Operators feed 8 mm raw rubber cord by hand into an extruder while its screw turns. The feed tube leads the cord in and keeps fingers out; the standard's test finger is 12 mm thick.

Take heights from the screw's axis, and side distances from the upright plane through it. The way to the 16 mm screw is already set: an 11 mm hole in the barrel's cover, on a line through the axis that leans 21° from upright, towards the control box, and a 13 mm port below, its middle 1 mm off that line, away from the box. The cover is a steel tube, 52 mm outside, round the same axis. The box's steel top lies 26 mm high and begins 7.8 mm to the side. It can be opened for your tube, but no gap may remain between box and cover.

Nothing may stand higher than 46.5 mm, as the tool goes into a flat drawer. A hand may lean on the tube with 200 N. We need 1,000 a year.

A 9 mm bore passes the 8 mm cord but not a 12 mm finger. It starts in the middle of the mouth, 43 mm above the axis and 16.5 mm to the side, and runs straight at 21° to the screw, so the cord meets no bend.

The outside stands upright, because it comes up through the box's flat top. It widens from 13 mm at the mouth to a 27 mm foot. By the level of the box's top the slanted bore has drifted 17 x tan 21° = 6.5 mm, and its edge lies 11.3 mm from the tube's centre. A foot of 13.5 mm radius still encloses it.

The foot reaches 6 mm below the box's top, and its underside is hollowed to the cover's 52 mm curve. That closes the gap and gives a weld line on both parts. The cover's 11 mm hole sets the foot's size, as it reaches to 3.97 mm from the upright plane. A 25 mm foot would reach only to 16.51 - 12.5 = 4.01 mm, so there it would have no seat and the weld could run through into the cord's way. The 27 mm foot reaches to 16.51 - 13.5 = 3.01 mm, which gives a seat of 1 mm. The box's designer is asked for a 27.2 mm opening to suit. Mild steel S235 welds well to sheet. The tube is turned, then bored at the slant.

CAD program (build123d, mm):

```python
"""Feed tube. The origin is on the tube's centre line, level with the box's top: 26 mm above the screw's axis and 16.5 mm to the side. Z points up, and y from the control box towards the screw's axis."""

from math import cos, radians, sin, tan
from build123d import *

FEED_AT = 111
COVER_R = 26
FEED_BORE, FEED_D, FEED_TOP_D, FEED_H, FEED_DROP = 9, 27, 13, 17, 6  # the foot keeps a 1 mm seat beside the cover's hole
FEED_Y = (COVER_R + FEED_H) / tan(radians(FEED_AT))  # the bore slants from the middle of the mouth straight to the screw
UP = (Align.CENTER, Align.CENTER, Align.MIN)
CUT = Mode.SUBTRACT


def polar(r, angle, x=0):
    return x + r * cos(radians(angle)), r * sin(radians(angle))


def rod(d, z0, z1, at=((0, 0),), mode=Mode.ADD, draft=0):
    """Cylinders from z0 to z1 in the part being built; with draft they narrow from z0 on."""
    with Locations(*[Location((x, y, z0), (180 * (z1 < z0), 0, 0)) for x, y in at]):
        if draft:
            Cone(d / 2, d / 2 - abs(z1 - z0) * tan(radians(draft)), abs(z1 - z0), align=UP, mode=mode)
        else:
            Cylinder(d / 2, abs(z1 - z0), align=UP, mode=mode)


def outline_of(profile):
    """The half section through (diameter, z) corners; a third size rounds its corner."""
    with BuildSketch() as half:
        Polygon(*[(d / 2, z) for d, z, *_ in profile], align=None)
        for d, z, r in (corner for corner in profile if len(corner) > 2):
            fillet(half.vertices().sort_by_distance((d / 2, z))[0], r)
    return half.sketch


def turned(profile):
    with BuildPart() as body:
        with BuildSketch(Plane.XZ):
            add(outline_of(profile))
        revolve()
    return body.part


FEED_TUBE = [(FEED_D, -FEED_DROP), (FEED_D, 1), (FEED_TOP_D, FEED_H)]
FEED_MOUTH = Plane((0, 0, FEED_H), z_dir=(0, *polar(-1, FEED_AT)))

with BuildPart() as tube:
    add(turned([(0, -FEED_DROP), *FEED_TUBE, (0, FEED_H)]))
    with Locations(FEED_MOUTH):
        rod(FEED_BORE, -FEED_BORE, 2 * FEED_H, mode=CUT)
    with Locations(Plane.YZ):  # the foot sits on the cover
        rod(2 * COVER_R, -FEED_D, FEED_D, [(-FEED_Y, -COVER_R)], CUT)

result = tube.part
```
